A vertical press cylinder must not rock when someone pulls its handle. Tie its head to a sheet bulkhead, and carry two small units there. Datum: cylinder axis, top of head; x right, y rear. 150 a year.

- Head: 90 mm square, 50 mm pilot rising 6 mm, M12 bolts at ±32.15 in x and y. A 90 mm square adapter clamps down on top.
- Bulkhead: front face at y = 103; M5 nuts at x = 91 and 109, z = 19.
- Load: 100 N along y, either way.
- Heater plug on top at (−38, 72): M4 screws 17 mm either side in x; its leads need a 22 × 16 mm way down.
- Sensor post, foot 12 × 20 mm, at radius 70, 56° from x: M4 screws 5.5 mm either side, tangentially.
- A 10 mm rod at (0, 84) and a 3 mm lead at (7, 79) pass through.
- Tower walls, inner faces: x = −73.5; y = 95.5 where x is below 27; 28.5 mm radius between them. Above z = 12 the tower closes on the right too, out to x = 75.
- Dry, warm cabinet.

Everything sits on one level except the bulkhead's face, so one flat plate with one bend does the job. It is laser-cut from 2 mm galvanised sheet, which needs no paint in a dry cabinet.

The plate is trapped between head and adapter by the M12 bolts. A 50.3 mm hole clears the pilot, and 13.5 mm holes clear the bolts. An arm runs to the right and ends in an upturned flange, 36 mm wide and 30 mm high, against the bulkhead. Its screws sit about 18 mm above the plate, so 100 N bends the flange by at most 1.8 N m, or 108 MPa across the 25 mm that their holes leave.

The rear edge lies at y = 88, clear of the tower wall. A notch 26 mm wide and 13 mm deep lets rod and lead pass, and lets the plate be fitted with the rod standing. The plug's way and both pairs of screw holes are cut in the same laser run. The corners where the plate widens, and the outer rear one, have 10 mm radii.

CAD program (CadQuery, mm):

```python
"""Stay left. z = 0 is the ground under the machine: the top of the head, the brief's z = 0, lies at z = 228. stay() draws the plate mirrored in x."""

import cadquery as cq

SIDES = (-1, 1)
CLEAR = {3: 3.4, 4: 4.5, 5: 5.5, 6: 6.6, 8: 9, 12: 13.5}


def corners(x, y):
    return [(-x, -y), (x, -y), (x, y), (-x, y)]


FOOT_H = 7
BASE_T = 3
FLOOR = FOOT_H + BASE_T
STATION_X = 340
POSTS = [(-35, -55), (35, -55), (0, 84)]
BULKHEAD_Y = 103
CYLINDER_W = 90
CYLINDER_H = 218
CYLINDER_PILOT = 50
TIE_RODS = corners(32.15, 32.15)
STAY_Z, STAY_T, STAY_BEND, STAY_FLANGE, STAY_EAR = FLOOR + CYLINDER_H, 2, 2, 30, (222, 258)  # it ties the cylinder's head to an ear of the bulkhead
STAY_WING, STAY_NOTCH, STAY_BLEND, STAY_SCREWS = (62, 88), (26, 26), 10, [(x, STAY_Z + 19) for x in (231, 249)]  # its wing carries heater plug and sensor post; the rear post and the sensor's lead pass its notch
HEATER_PLUG_AT = (-38, 72)
HEATER_PLUG_WAY = (22, 16)
HEATER_PLUG_SCREWS = [(-17, 0), (17, 0)]
SENSOR_ANGLE = 56
SENSOR_POST_R = 70
SENSOR_POST_SCREWS = [(0, s * 5.5) for s in SIDES]


def stay():
    half, (inner, outer), root, (wing, rear) = CYLINDER_W / 2, (x - STATION_X for x in STAY_EAR), BULKHEAD_Y - 8, STAY_WING
    left, right, tip = (
        cq.selectors.NearestToPointSelector((x, y, STAY_Z + STAY_T / 2))
        for x, y in ((-half, half - 7), (half, half - 7), (wing, rear))
    )
    plate = (
        cq.Workplane("XY", origin=(0, 0, STAY_Z))
        .polyline([(-half, -half), (half, -half), (half, half - 7), (wing, half + 3), (wing, rear), (outer + 7, rear), (outer, root), (inner, root), (inner, root - 15), (-half, half - 7)])
        .close()
        .extrude(STAY_T)
        .edges("|Z")
        .edges(left + right + tip)
        .fillet(STAY_BLEND)
    )
    bores = (
        cq.Workplane("XY", origin=(0, 0, STAY_Z))
        .circle(CYLINDER_PILOT / 2 + 0.15)
        .pushPoints(TIE_RODS)
        .circle(CLEAR[12] / 2)
        .extrude(STAY_T)
    )
    notch = (
        cq.Workplane("XY", origin=(POSTS[2][0], rear, STAY_Z))
        .rect(*STAY_NOTCH)
        .extrude(STAY_T)
        .edges("|Z")
        .fillet(6)
    )
    bend = STAY_BEND + STAY_T
    flange = (
        cq.Workplane("YZ", origin=(inner, 0, 0))
        .moveTo(root, STAY_Z)
        .lineTo(BULKHEAD_Y - bend, STAY_Z)
        .tangentArcPoint((bend, bend))
        .lineTo(BULKHEAD_Y, STAY_Z + STAY_FLANGE)
        .lineTo(BULKHEAD_Y - STAY_T, STAY_Z + STAY_FLANGE)
        .lineTo(BULKHEAD_Y - STAY_T, STAY_Z + bend)
        .tangentArcPoint((-STAY_BEND, -STAY_BEND))
        .lineTo(root, STAY_Z + STAY_T)
        .close()
        .extrude(outer - inner)
    )
    screws = (
        cq.Workplane("XZ", origin=(0, BULKHEAD_Y, 0))
        .pushPoints([(x - STATION_X, z) for x, z in STAY_SCREWS])
        .circle(CLEAR[5] / 2)
        .extrude(STAY_T)
    )
    return plate.cut(bores).cut(notch).union(flange).cut(screws)


def stay_openings():
    """For heater plug and sensor post: cut after the mirroring, so their x is the brief's."""
    plug = cq.Workplane("XY", origin=(*HEATER_PLUG_AT, STAY_Z))
    way = plug.rect(*HEATER_PLUG_WAY).extrude(STAY_T).edges("|Z").fillet(4)
    plug_screws = (
        cq.Workplane("XY", origin=(*HEATER_PLUG_AT, STAY_Z))
        .pushPoints(HEATER_PLUG_SCREWS)
        .circle(CLEAR[4] / 2)
        .extrude(STAY_T)
    )
    post_screws = (
        cq.Workplane("XY", origin=(0, 0, STAY_Z))
        .transformed(rotate=(0, 0, SENSOR_ANGLE))
        .center(SENSOR_POST_R, 0)
        .pushPoints(SENSOR_POST_SCREWS)
        .circle(CLEAR[4] / 2)
        .extrude(STAY_T)
    )
    return way.union(plug_screws).union(post_screws)


result = stay().mirror("YZ").cut(stay_openings())
```
